Design the round piece that joins a welding torch's bracket to a robot's tool face. An insulating disc lies between, 76 mm across and 6 thick. Its 63 mm pilot stands 2.2 mm proud of its rim, and the pilot's face is your datum.

Four M6 screws on a 50 mm circle at 45° clamp you through the disc. They sit in insulating bushes with 8.8 mm shanks, which reach 16 mm back from your front face, and 13.2 mm heads. The disc has a hole for a 6 mm pin, 25 mm below the axis.

The bracket is a 20 mm plate standing upright on your front. Its end has M8 threads 10 mm above and 12 below the axis, and holes for 4 mm pins 22 above and 1 below.

Torch, bracket and cable weigh up to 4 kg, 0.2 m ahead; an emergency stop triples that. 150 a year.

Turned 6061 suits a round piece that must run true and add little weight at the wrist. It is 76 mm across, like the disc. A 2 mm skirt fits over the disc's 63 mm pilot and centres the torch.

The body is 12 mm thick. With the disc that makes 18 mm, so the 16 mm bush shanks can't bottom on the robot's face.

The bracket's M8 screws come from behind, with their heads sunk 8.5 mm, because the disc covers that side. This leaves 3.5 mm under each head. The stop's 24 N m is worst when the wrist is turned and it acts sideways: the 20 mm bracket then tips over its edge, only 10 mm from the screws, and pulls each with 1.2 kN. That is 8 MPa of shear in that floor, where 6061-T6 yields at about 160.

Pins set the torch's position, so that it returns after a change: one 6 mm hole toward the disc, and for the bracket a 4 mm hole and a slot. The bush heads clear the bracket by 1 mm on each side.

The part in OpenSCAD (millimetres):

```openscad
// Torch adapter. Z = 0 is the face of the disc's pilot; +Z points to the bracket, and +X down.

$fn = 180;

eps = 0.01;

CLEAR = 9; // M8
COUNTERBORE = 14; // M8
LEAD = 0.5; // lead-in chamfer
PIN_PLAY = 0.02; // of a reamed hole that slides onto a dowel
DOWEL_SLOT = 2; // the second of two dowels has this much room along their line
TOOL_BOLTS_COUNT = 4;
TOOL_BOLTS_CIRCLE = 50;
TOOL_BOLTS_START = 45;
TOOL_PILOT = 63;
TOOL_DOWEL = 6;
MOUNT_FOOT = 76;
MOUNT_FOOT_T = 12;
MOUNT_SCREWS = [-12, 10];
MOUNT_SCREW_SINK = 8.5;
MOUNT_DOWEL = 4;
MOUNT_DOWELS = [-1, 22]; // they hold the bracket midway between the bushes
TOOL_BUSH = 9;

module drill(d) {
    translate([0, 0, -eps])
        cylinder(d = d, h = MOUNT_FOOT_T + 2 * eps);
}

// Goes up from Z = 0.
module counterbore() {
    drill(CLEAR);
    translate([0, 0, -eps])
        cylinder(d = COUNTERBORE, h = MOUNT_SCREW_SINK + eps);
}

// A hole for the first of two dowels, and for the second a slot that points at it.
module dowel_seats() {
    translate([-MOUNT_DOWELS[0], 0, 0])
        drill(MOUNT_DOWEL + PIN_PLAY);
    hull()
        for (side = [-1, 1])
            translate([-MOUNT_DOWELS[1] + side * DOWEL_SLOT / 2, 0, 0])
                drill(MOUNT_DOWEL + PIN_PLAY);
}

module adapter_profile() {
    polygon([
        [0, 0],
        [TOOL_PILOT / 2, 0],
        [TOOL_PILOT / 2, -2 + 0.3],
        [TOOL_PILOT / 2 + 0.3, -2],
        [MOUNT_FOOT / 2 - LEAD, -2],
        [MOUNT_FOOT / 2, -2 + LEAD],
        [MOUNT_FOOT / 2, MOUNT_FOOT_T - 1],
        [MOUNT_FOOT / 2 - 1, MOUNT_FOOT_T],
        [0, MOUNT_FOOT_T]
    ]);
}

module torch_adapter() {
    difference() {
        rotate_extrude()
            adapter_profile();

        for (k = [0 : TOOL_BOLTS_COUNT - 1])
            rotate([0, 0, TOOL_BOLTS_START + 360 * k / TOOL_BOLTS_COUNT])
                translate([TOOL_BOLTS_CIRCLE / 2, 0, 0])
                    drill(TOOL_BUSH);

        translate([TOOL_BOLTS_CIRCLE / 2, 0, 0])
            drill(TOOL_DOWEL);

        for (z = MOUNT_SCREWS)
            translate([-z, 0, 0])
                counterbore();

        dowel_seats();
    }
}

torch_adapter();
```
